- Holds an upright plate, with drives of about 8 kg in all, on top of a round column. One for each machine, 25 a year.
- Datum: the column's axis, at the height of the plate's centre; y points away from the plate.
- Column: tube 30 mm across, 3 mm wall. Its end must stop at z = 16, which sets the plate's height.
- Plate: 8 mm thick, its rear face at y = -31. Four M5 x 16 countersunk screws come through it at x, z = ±29. Slots in the plate start 66 mm from its centre.
- A loose cap, 58 wide and 62 high, closes round the column from behind. Its middle is at z = -7. Its four M6 x 30 screws lie 22 to each side and 21 above and below that, with 15 mm of grip.
- Load: 25 N sideways, 480 mm from the axis, so 12 Nm about the column. No slip, no play.

The plate must not creep round the column, so the tube is held by a split clamp with half its bore in this piece. At only 1 kN in each of the four screws, with friction of 0.15, the clamp holds 0.15 x 4,000 x 2 x 0.015 = 18 Nm against 12 Nm.

It is milled in one piece from 6061-T6; a bolted bracket would add a joint that could move. A flange 76 mm square and 15 mm thick spreads the plate's load over the four corner screws and stays clear of the slots. It leaves room for blind M5 threads 9.5 mm deep.

The clamp block matches the cap at 58 x 62 mm. Its face stops 0.5 mm short of the axis, so the screws pull on the tube before the halves can meet. The M6 threads are 16 mm deep. The bore ends under an 8 mm roof at z = 16, and the column's end stops there, which sets the height without measuring.

CAD program (build123d, mm):

```python
"""Column head."""

from collections import namedtuple
from math import radians, tan
from build123d import *

PITCH = {2: 0.4, 2.5: 0.45, 3: 0.5, 4: 0.7, 5: 0.8, 6: 1.0, 8: 1.25}
POINT = 118
BACK = (0, 1, 0)
FORE = (0, -1, 0)
FROM_ZERO = (Align.CENTER, Align.CENTER, Align.MIN)
Drilling = namedtuple("Drilling", "at along d depth through finish size reach sink bore", defaults=(True, None, 0, 0, 0, None))


def tapped(at, along, m, length, through=False, bore=None):
    return Drilling(at, along, round(m - PITCH[m], 2), length if through else round(length + 3 * PITCH[m], 1), through, "tap", m, length, bore=bore)


def drill(holes):
    """Cuts a list of holes into the part that is being built."""
    for h in holes:
        with Locations(Plane(h.at, z_dir=h.along)):
            if h.finish:
                Cylinder(h.size / 2, h.reach, align=FROM_ZERO, mode=Mode.SUBTRACT)
            if not (h.finish and h.through):
                Cylinder(h.d / 2, h.depth, align=FROM_ZERO, mode=Mode.SUBTRACT)
            if h.sink:
                Cone(h.sink / 2, 0, h.sink / 2, align=FROM_ZERO, mode=Mode.SUBTRACT)
            if h.bore:
                Cylinder(h.bore[0] / 2, h.bore[1], align=FROM_ZERO, mode=Mode.SUBTRACT)
            if not h.through:
                with Locations((0, 0, h.depth)):
                    Cone(h.d / 2, 0, h.d / 2 / tan(radians(POINT / 2)), align=FROM_ZERO, mode=Mode.SUBTRACT)


def corners(x, y):
    return [(-x, -y), (x, -y), (x, y), (-x, y)]


def disc(d, z0, z1, mode=Mode.ADD, at=(0, 0)):
    with Locations((at[0], at[1], z0)):
        Cylinder(d / 2, z1 - z0, align=FROM_ZERO, mode=mode)


PLATE_Y = 140
PLATE_T = 8
COLUMN_D = 30
COLUMN_Y = 179
CLAMP_W, CLAMP_H, CLAMP_GAP, CLAMP_CORNER = 58, 62, 0.5, 5
CLAMP_SCREWS = corners(22, 21)
HEAD_W, HEAD_T, HEAD_ROOF = 76, 15, 8
HEAD_SCREWS = corners(29, 29)
HEAD_CLAMP_Z = CLAMP_H / 2 - HEAD_W / 2  # the clamp's middle, from the plate's centre
COLUMN_TOP = HEAD_CLAMP_Z + CLAMP_H / 2 - HEAD_ROOF
HEAD_FACE = PLATE_Y + PLATE_T - COLUMN_Y
HEAD_HOLES = ([tapped((x, HEAD_FACE, z), BACK, 5, 9.5) for x, z in HEAD_SCREWS]
              + [tapped((x, -CLAMP_GAP, HEAD_CLAMP_Z + z), FORE, 6, 16) for x, z in CLAMP_SCREWS])

with BuildPart() as head:
    with BuildSketch(Plane.XZ.offset(-HEAD_FACE)):
        RectangleRounded(HEAD_W, HEAD_W, CLAMP_CORNER)
    extrude(amount=-HEAD_T)
    with BuildSketch(Plane.XZ.offset(CLAMP_GAP)):
        with Locations((0, HEAD_CLAMP_Z)):
            RectangleRounded(CLAMP_W, CLAMP_H, CLAMP_CORNER)
    extrude(amount=-HEAD_FACE - CLAMP_GAP)
    disc(COLUMN_D, -HEAD_W / 2, COLUMN_TOP, Mode.SUBTRACT)
    drill(HEAD_HOLES)

result = head.part
```
